- Turns sterile water into steam that humidifies the chamber of a CO2 incubator: about 3.5 g a minute.
- It lies with its axis level, behind the chamber. Datum: the face of the steam fitting.
- Steam side: fitting with a male M10 x 1 thread, 8 mm long, 4 mm bore.
- Water side, on the same axis: elbow with a male M5 thread, 6 mm long, 2 mm bore. A pump doses the water.
- Heat: a clamp-on band heater, 24 mm inside and 30 mm long, 150 W.
- Room: 64 mm from the datum to the rear cover, of which the elbow takes 11 mm.
- Water must not run back into the elbow or flow unboiled into the chamber.
- It works at about 140 °C and must come off to be descaled.
- One in each cabinet, 1,500 a year.

150 W boils 150 x 60 / 2,600 J/g = 3.5 g a minute, so the body only has to bring that heat to a small pool of water. I turn it from 24 mm bar, the bore of the band heater, and make it 38 mm long, which leaves 4 mm free at each end of the band. The steel is 316, for hot water and steam, and it is passivated.

The water boils in a 9 mm bore, 26 mm deep. The water comes in by a 4.2 mm hole on the same axis, whose lower edge is 2.4 mm above the floor of the large bore. The steam fitting's bore is 2.5 mm above it. Between these two sills about 0.25 ml can stand and boil instead of running out at either end.

The 9 mm bore is also the core hole of the M10 x 1 thread, which is 10 mm deep. Unscrewed from its fitting, the body is open over the full width of the bore for descaling. The M5 thread at the other end is 8 mm deep.

Round all over, the body would give a spanner no hold to tighten it on its fitting or to undo it for descaling. So it has two flats, 22 mm across, on the 4 mm that the band leaves free at the water end. Each is 1 mm deep and 9.6 mm wide. With the elbow off, a spanner thicker than 4 mm can stand out past the end.

The part in FreeCAD (millimetres):

```python
"""Vaporiser. Water comes in by an M5 elbow and boils in the bore; it unscrews from its M10 x 1 union to be descaled"""

import FreeCAD as App
import Part
from FreeCAD import Vector

BOILER = (24, 38)
BOILER_BORE = (9, 26)
BOILER_TAPS = (10, 8)
BOILER_FLATS = (22, 4)  # for a spanner: across, and along the end that the band heater leaves free


def rod(d, start, end):
    return Part.makeCylinder(d / 2, abs(end - start), Vector(0, 0, min(start, end)))


part = rod(BOILER[0], 0, BOILER[1])
part = part.cut(rod(10, 0, BOILER_TAPS[0]))
part = part.cut(rod(BOILER_BORE[0], 0, BOILER_BORE[1]))
part = part.cut(rod(4.2, 0, BOILER[1]))
part = part.cut(rod(5, BOILER[1] - BOILER_TAPS[1], BOILER[1]))
for x in (-BOILER_FLATS[0] / 2 - BOILER[0], BOILER_FLATS[0] / 2):
    part = part.cut(Part.makeBox(BOILER[0], BOILER[0], BOILER_FLATS[1], Vector(x, -BOILER[0] / 2, BOILER[1] - BOILER_FLATS[1])))

result = part.removeSplitter()
Part.show(result)
```
